- Water creeps along a turbine's shaft toward the bearing. This part turns with the shaft and throws the water off into a chamber, from which it drains.
- Datum: the chamber's wall on the runner's side.
- The chamber is 190 mm in diameter and 31 mm long. The shaft passes both its end walls through 118 mm holes. A 20 mm drain lies in the datum wall, 84 mm below the axis.
- The shaft measures 116.08 mm here, and 115 mm or less on the way from its end.
- It turns at 1000 rpm, and at 1800 at runaway. It must never touch the chamber or wander along the shaft.
- Constant spray, with sand after snowmelt.
- Each turbine has one at either end of the runner's chamber, which makes 80 a year.

Water leaves a turning part at its largest diameter, so the flinger is a disc on a hub. At 176 mm diameter the rim pulls outward with 104.7² × 0.088 = 965 m/s², about 98 times gravity, and still clears the chamber by 7 mm.

The rim is 5 mm wide and stands 4 mm from the datum wall. Behind it a cone falls to the 140 mm hub. The whole is 22 mm long, which leaves 5 mm to the far wall.

The bore is 116 mm, 0.08 less than the shaft, so it goes on warm and grips all round. An M5 set screw in the 12 mm thick hub locks it as well, in case it should creep.

It is turned from a slice of hollow 304 bar, with bore, rim and face in one chucking so that they run true. Stainless steel needs no paint, which sand would wear off.

CAD program (CadQuery, mm):

```python
"""Flinger; z = 0 is the rim's face, 4 mm from the datum wall, and Z points to the far wall."""

import cadquery as cq

SHRINK = 0.08
FLINGER_SCREW = (5, 10)
FLINGER_BORE = 116
FLINGER_R = 88
FLINGER_HUB_R = 70
FLINGER_L = 22

# Where the set screw meets its shaft; the normal points outward.
FLINGER_WAY = cq.Plane(
    origin=((FLINGER_BORE + SHRINK) / 2, 0, FLINGER_L - 6), xDir=(0, 1, 0), normal=(1, 0, 0)
)

bore = FLINGER_BORE / 2
flinger = (
    cq.Workplane("XZ")
    .polyline([
        (bore, 0),
        (FLINGER_R, 0),
        (FLINGER_R, 5),
        (FLINGER_HUB_R, 10),
        (FLINGER_HUB_R, FLINGER_L),
        (bore, FLINGER_L),
    ])
    .close()
    .revolve(360, (0, 0, 0), (0, 1, 0))
)
flinger = flinger.edges("%CIRCLE").filter(lambda e: abs(e.Center().z - 10) < 0.01).fillet(2)
flinger = flinger.faces("<Z").edges(cq.selectors.RadiusNthSelector(0)).chamfer(1)
flinger = flinger.faces(">Z").edges(cq.selectors.RadiusNthSelector(1)).chamfer(1)

screw_hole = (
    cq.Workplane(FLINGER_WAY)
    .workplane(offset=-1)
    .circle(FLINGER_SCREW[0] / 2)
    .extrude(FLINGER_HUB_R - bore + 1)
)

result = flinger.cut(screw_hole)
```
